- Links the lever of a hand pump to its plunger, and both pulls and pushes.
- Datum: the centre of the lever's pin.
- Upper end: 9.4 mm pin in a fork 10.5 mm wide, with 15 mm free around the pin's centre. The rod swings on it.
- Lower end: the plunger's middle is 180 mm below. Plates and washers reach 6.2 mm to each side of it, clamped by 3/8-16 nuts, 5.6 mm high above and 7.1 mm below.
- The upper housing, with a 39 mm opening, is lowered over the fitted rod.
- Loads: 560 N pull on each working stroke; 1,900 N push or 1,390 N pull when the handle is forced against a stop.
- The lower part stands in water for long periods.
- 1,000 a year.

Water rules out plated steel, so this is stainless 304 wire with a rolled thread and a bent eye. That is far cheaper than a forged or welded end.

Wire of 8.5 mm is the size from which a 3/8-16 thread rolls up, and it leaves 1 mm to each side in the fork. The eye's bore is 9.7 mm, for free swing. It is 26.7 mm across, so it fits the fork and passes the 39 mm opening.

Bending so tight an eye stretches the outside by 4.25/9.1 = 47%. The wire must therefore be annealed and only lightly drawn; the bend itself then hardens the eye.

The rod ends 16 mm below the plunger's middle, past the lower nut. The thread is 36 mm long and takes both nuts. In compression, Euler's formula gives 15 kN, but that is 265 MPa, and annealed wire may yield at 205 MPa. By Johnson's formula it would buckle at about 9.4 kN, still well above 1,900 N.

The model, in OpenSCAD:

```openscad
// Connecting rod.

$fn = 96;

UNC_3_8 = 9.53;
POST_X = 80;
FLOOR_Z = 10;
FULCRUM_Z = 194.5;
HANDLE_ANGLE = 39.5;
LEVER_TOP = 23.5;
NOSE_R = 16.5;
ARM_R = 84.5;
ARM_X = 18;
ARM_END = 167.5;
ARM_Y = LEVER_TOP - NOSE_R - ARM_R;
NOSE = [ARM_X + ARM_R * cos(ARM_END), ARM_Y + ARM_R * sin(ARM_END)];
EYE_D = 9.7;
EYE_NECK = 60;
EYE_WRAP = 278;
ROD_WIRE = 8.5;
ROD_TAIL = 16;
ROD_THREAD_L = 36;
eps = 0.1;

// x and z of the rod's pin, from the middle of the joint between the pump's housings, with the handle pressed down by swing.
function nose_pin(swing) =
    let (angle = -HANDLE_ANGLE - swing, x = NOSE[0], y = NOSE[1])
    [
        POST_X + x * cos(angle) - y * sin(angle),
        FULCRUM_Z + x * sin(angle) + y * cos(angle)
    ];

ROD_L = norm(nose_pin(0) - [0, FLOOR_Z]);  // from the eye to the plunger's middle

wire = ROD_WIRE;
length = ROD_L + ROD_TAIL;
thread = UNC_3_8;
thread_l = ROD_THREAD_L;

// The eye's centre-line radius, and how far below its centre the straight shank ends.
radius = (EYE_D + wire) / 2;
neck = 2 * radius * sin(EYE_NECK);
neck_centre = [radius, -neck];
eye_centre = [0, 0];

// Wire bent around a centre, counterclockwise from the start angle.
module bend(centre, start, angle) {
    translate(centre)
        rotate(start)
            rotate_extrude(angle = angle)
                translate([radius, 0])
                    circle(d = wire);
}

// Straight round bar that runs up from the rod's lower end.
module bar(d, l) {
    translate([0, -length, 0])
        rotate([-90, 0, 0])
            cylinder(d = d, h = l);
}

union() {
    bar(wire, length - neck);
    bend(neck_centre, 180 - EYE_NECK - eps, EYE_NECK + 2 * eps);
    bend(eye_centre, -EYE_NECK, EYE_WRAP);
    bar(thread, thread_l);
}
```
